A pair of uprights, 4,000 pieces a year, carries the whole drive of a wall exhaust fan across its square air inlet: about 49 kg with motor and propeller, plus 150 N of thrust along the axis. Measured sideways and up or down from the fan's axis, each upright bolts to flat corner pads with M8 at (510, ±632) and (487, ±609) mm, takes the drive's brackets with M10 at (125, ±108) and (125, ±178) mm on its inlet face, and holds guard bolts, M8, at (450, ±572) mm. The brackets fill the space up to 104 mm from the centre plane, their feet must lie flat because they align the shafts, and the air is damp with ammonia.

The pads lie far out in the corners and the brackets close to the middle, so the rail runs straight up at 125 mm and turns outward by 45° at each end, along the line of the pad bolts. One bent piece avoids welded joints.

Square tube of 40 × 3 mm gives flat faces for feet and pads, and its inner side stays 1 mm clear of the brackets. Strength is no problem: a quarter of the weight, 375 mm inward of the pad bolts, gives 45 N·m on 4,700 mm³, or 10 MPa. The depth is there for stiffness.

The bend radius is 120 mm. The curve then starts 197 mm from the axis, clear of the outer bracket hole at 178 mm; at 170 mm it would run into it.

Bolts would crush a hollow tube, so each hole is opened to 16.5 mm on the inlet face to take a sleeve. Mild steel is drilled first, then galvanised inside and out.

The part in FreeCAD (millimetres):

```python
"""Rail."""

from math import cos, pi, sin, sqrt, tan

import FreeCAD as App
import Part
from FreeCAD import Vector

M8_HOLE = 9
M10_HOLE = 11
PAD_HOLES = ((510, 632), (487, 609))
RAIL, RAIL_WALL, RAIL_CORNER, RAIL_X, RAIL_BEND, RAIL_END = 40, 3, 6, 125, 120, 14
RAIL_RISE = PAD_HOLES[0][1] - PAD_HOLES[0][0]  # the ends run at 45 degrees
RAIL_HOLES = (108, 178)
SLEEVE_HOLE = 16.5
STUD_X = 450
STUD_AT = (STUD_X, STUD_X + RAIL_RISE)


def rail_path():
    x = PAD_HOLES[0][0] + RAIL_END / sqrt(2)
    corner_y = RAIL_X + RAIL_RISE
    tangent = RAIL_BEND * tan(pi / 8)  # from the corner to each end of the bend
    step = tangent / sqrt(2)
    mid_x = RAIL_X + RAIL_BEND * (1 - cos(pi / 8))
    mid_y = corner_y - tangent + RAIL_BEND * sin(pi / 8)
    a, b, c, d = [
        Vector(x, -(x + RAIL_RISE), 0),
        Vector(RAIL_X + step, -(corner_y + step), 0),
        Vector(mid_x, -mid_y, 0),
        Vector(RAIL_X, -(corner_y - tangent), 0),
    ]
    e, f, g, h = [Vector(p.x, -p.y, 0) for p in (d, c, b, a)]
    return Part.Wire(
        [
            Part.LineSegment(a, b).toShape(),
            Part.Arc(b, c, d).toShape(),
            Part.LineSegment(d, e).toShape(),
            Part.Arc(e, f, g).toShape(),
            Part.LineSegment(g, h).toShape(),
        ]
    )


def bar(path, size, corner):
    """A square bar with rounded corners along the path."""
    start = path.Vertexes[0].Point
    flat = size - 2 * corner
    across = Vector(1, 1, 0).normalize() * (flat / 2)
    up = Vector(0, 0, flat / 2)
    square = Part.makePolygon(
        [
            start - across - up,
            start + across - up,
            start + across + up,
            start - across + up,
            start - across - up,
        ]
    )
    profile = Part.Face(square).makeOffset2D(corner).Faces[0].OuterWire
    return path.makePipeShell([profile], True, False)


def cylinders(points, diameter, depth):
    """Cylinders that go up into the rail from the side that a sleeve goes in at."""
    return [
        Part.makeCylinder(diameter / 2, depth, Vector(x, y, -RAIL / 2))
        for x, y in points
    ]


M8_AT = [(x, s * y) for s in (-1, 1) for x, y in (*PAD_HOLES, STUD_AT)]
M10_AT = [(RAIL_X, s * y) for s in (-1, 1) for y in RAIL_HOLES]

path = rail_path()
rail = bar(path, RAIL, RAIL_CORNER).cut(
    bar(path, RAIL - 2 * RAIL_WALL, RAIL_CORNER - RAIL_WALL)
)

for hole in (
    cylinders(M8_AT, M8_HOLE, RAIL + 1)
    + cylinders(M10_AT, M10_HOLE, RAIL + 1)
    + cylinders(M8_AT + M10_AT, SLEEVE_HOLE, 2 * RAIL_WALL)
):
    rail = rail.cut(hole)

result = rail.removeSplitter()
Part.show(result)
```
